- Job: carry the wrist of a hand-led desktop arm from its elbow. One per arm, 300 arms a year.
- Datum: centre of the elbow axis; x forward, y along the axis, z up.
- At the elbow it turns on two 16 mm servo discs, outer faces at y ±14.5, four 1.6 mm pilots on a 12 mm circle, 3 mm of screw at most. The −y disc is the driven horn and has a 5.2 mm hub; the +y disc is an idler and turns freely.
- That servo's case is 20 mm high and 23 thick, and reaches 24.5 mm behind the axis and 9.5 ahead. Its holder starts 15.5 mm behind the axis and rises to z 11, out to y ±14.2. The forearm swings from 85° down to 115° up.
- Wrist servo: axis parallel at x 102; case from x 77.5 to 111.5, z ±10, y ±11.5. Fix it by the holes at x 79.5, z ±8, both faces.
- Keep 18 mm round the wrist axis free.
- 1.3 mm wires pass beside the elbow case.
- Load: 5 N at x 227, up, down or sideways. Dry room.

Both servos want to be held from two sides, so the forearm is a pair of upright plates, 22 mm high, that close in from 35 mm wide at the elbow to 30 mm at the wrist. Two cross webs tie them together. The elbow web starts 17.5 mm out; at 115° up its corner passes that servo's holder by only about 0.3 mm, so it can't come closer.

At the elbow, 3 mm pads sit on the discs, with a snap-in spigot on the horn side. Beyond the pads the cheeks thin to 2 mm to let the wires by. The idler takes no moment about the axis, so under a load up or down the horn's cheek bears it alone: there, 5 N × 216 mm over 131 mm³ gives about 8 MPa, still low for PLA. It leaves room for a 40 × 10 mm window in each plate.

The wrist seat has 0.15 mm clearance a side and 1.6 mm under each screw head. I print it on its underside, so that the strands run along the plates, with support in the windows and under the elbow end.

CAD program (CadQuery, mm):

```python
"""Forearm, turned half round about z from the brief: it runs along -x, with the horn at +y."""

import math

import cadquery as cq

SERVO_L = 34
SERVO_T = 23
SERVO_NOSE = 9.5
SERVO_TAIL = SERVO_L - SERVO_NOSE
SERVO_MID = SERVO_TAIL - SERVO_L / 2
SERVO_FACE = SERVO_T / 2
CASE_HOLES_L = 30
CASE_HOLES_W = 16
TAIL_HOLE = SERVO_MID + CASE_HOLES_L / 2
HORN_D = 16
HORN_CIRCLE = 12
HORN_PROUD = 3
HORN_FACE = SERVO_FACE + HORN_PROUD
HORN_DEPTH = 3  # the most that a screw may enter horn or idler
HUB_D = 5.2
CLEAR_D = 2.4
BORE_D = 4.2
HORN_SCREW_L = 6
THIN_SEAT = 1.6
SEAT_PLAY = 0.15
LEAD_IN = 0.5
EDGE_BREAK = 0.8
POCKET = SERVO_FACE + SEAT_PLAY
CHEEK_T = HORN_SCREW_L - HORN_DEPTH
CHEEK_OUT = HORN_FACE + CHEEK_T
PAD_R, PAD_FOOT_R, RELIEF_R, RELIEF_DEPTH = 8.6, 11, 15, 1  # the cheeks are relieved round horn and idler, where the wires pass under them
CHEEK_IN = HORN_FACE + RELIEF_DEPTH
HUB_PLAY = 0.2
HUB_SNAP_H = 0.7
HUB_LEAD_IN = 0.4
FORE_L, FORE_H, FORE_END, FORE_R, FORE_OUT = 102, 22, 83, 8.5, 15
FORE_TAPER_X, FORE_END_ARC = 20, 160
ELBOW_WEB, WRIST_WEB = (17.5, 24.5), (69, 74.5)
WINDOW_X, WINDOW_L, WINDOW_H, WINDOW_R = 48, 40, 10, 4
WEB_HOLE_W, WEB_HOLE_H, WEB_HOLE_R = 18, 13, 3


def side(y):
    """The plane at y with x and z as its axes, facing away from the middle."""
    return cq.Plane(origin=(0, y, 0), xDir=(1, 0, 0), normal=(0, 1 if y > 0 else -1, 0))


def hub_spigot(high):
    """Stands on z = 0 and centres a link in the hub of its horn."""
    return cq.Workplane("XY").circle((HUB_D - HUB_PLAY) / 2).extrude(high).faces(">Z").edges().chamfer(HUB_LEAD_IN)


def cheek_rims(part):
    """The inner edges of a fork's round ends, which slide over horn and idler."""
    return part.edges("%CIRCLE").filter(lambda e: abs(abs(e.Center().y) - HORN_FACE) < 0.01 and e.radius() > HORN_D / 2)


def cheek_relief():
    """The ring that is taken out of a fork; it leaves a pad on each cheek for horn and idler."""
    return (
        cq.Workplane("XY")
        .polyline([(PAD_R, -HORN_FACE), (PAD_FOOT_R, -CHEEK_IN), (RELIEF_R, -CHEEK_IN),
                   (RELIEF_R, CHEEK_IN), (PAD_FOOT_R, CHEEK_IN), (PAD_R, HORN_FACE)])
        .close()
        .revolve(360, (0, 0, 0), (0, 1, 0))
    )


def cheek_spigot(horn):
    """On the side of the horn, 1 or -1: the cheeks spring apart until it drops into the hub."""
    return hub_spigot(HUB_SNAP_H).rotate((0, 0, 0), (1, 0, 0), horn * 90).translate((0, horn * HORN_FACE, 0))


# Seen from above: two plates that close in toward the wrist, and two webs
opening = (
    cq.Sketch()
    .polygon([(-ELBOW_WEB[1], -HORN_FACE), (-ELBOW_WEB[1], HORN_FACE), (-WRIST_WEB[0], POCKET),
              (-WRIST_WEB[0], -POCKET), (-ELBOW_WEB[1], -HORN_FACE)])
    .vertices()
    .fillet(2)
)
arm = (
    cq.Workplane("XY")
    .polyline([(2 * FORE_R, HORN_FACE), (2 * FORE_R, CHEEK_OUT), (-ELBOW_WEB[1], CHEEK_OUT), (-WRIST_WEB[0], FORE_OUT),
               (-FORE_END + EDGE_BREAK, FORE_OUT), (-FORE_END, FORE_OUT - EDGE_BREAK), (-FORE_END, POCKET + LEAD_IN), (-FORE_END + LEAD_IN, POCKET),
               (-WRIST_WEB[1], POCKET), (-WRIST_WEB[1], 0), (-ELBOW_WEB[0], 0), (-ELBOW_WEB[0], CHEEK_IN), (-PAD_FOOT_R, CHEEK_IN), (-PAD_FOOT_R, HORN_FACE)])
    .close()
    .extrude(FORE_H / 2, both=True)
    .mirror("XZ", union=True)
    .cut(cq.Workplane("XY").placeSketch(opening).extrude(FORE_H, both=True))
)

# Seen from the side: a round end at the elbow that widens to the plate, with one long window
end_x = FORE_R * math.cos(math.radians(FORE_END_ARC / 2))
end_z = FORE_R * math.sin(math.radians(FORE_END_ARC / 2))
outline = (
    cq.Workplane("XZ")
    .moveTo(end_x, -end_z)
    .threePointArc((FORE_R, 0), (end_x, end_z))
    .lineTo(-FORE_TAPER_X, FORE_H / 2)
    .lineTo(-FORE_END, FORE_H / 2)
    .lineTo(-FORE_END, -FORE_H / 2)
    .lineTo(-FORE_TAPER_X, -FORE_H / 2)
    .close()
    .extrude(2 * CHEEK_OUT, both=True)
)
window = (
    cq.Workplane("XY")
    .box(WINDOW_L, 4 * CHEEK_OUT, WINDOW_H)
    .edges("|Y")
    .fillet(WINDOW_R)
    .translate((-WINDOW_X, 0, 0))
)
arm = arm.intersect(outline).cut(window)

arm = cheek_rims(arm).chamfer(LEAD_IN)
arm = arm.cut(cheek_relief()).union(cheek_spigot(1))

web_hole = cq.Sketch().rect(WEB_HOLE_W, WEB_HOLE_H).vertices().fillet(WEB_HOLE_R)
arm = arm.cut(cq.Workplane("YZ").placeSketch(web_hole).extrude(-FORE_END))

for s in (-1, 1):
    arm = (
        arm.copyWorkplane(cq.Workplane(side(s * FORE_OUT)))
        .pushPoints([(TAIL_HOLE - FORE_L, k * CASE_HOLES_W / 2) for k in (-1, 1)])
        .cboreHole(CLEAR_D, BORE_D, FORE_OUT - POCKET - THIN_SEAT, FORE_OUT - POCKET + 1)
        .copyWorkplane(cq.Workplane(side(s * CHEEK_OUT)))
        .polarArray(HORN_CIRCLE / 2, 0, 360, 4)
        .hole(CLEAR_D, CHEEK_T + 1)
    )

result = arm
```
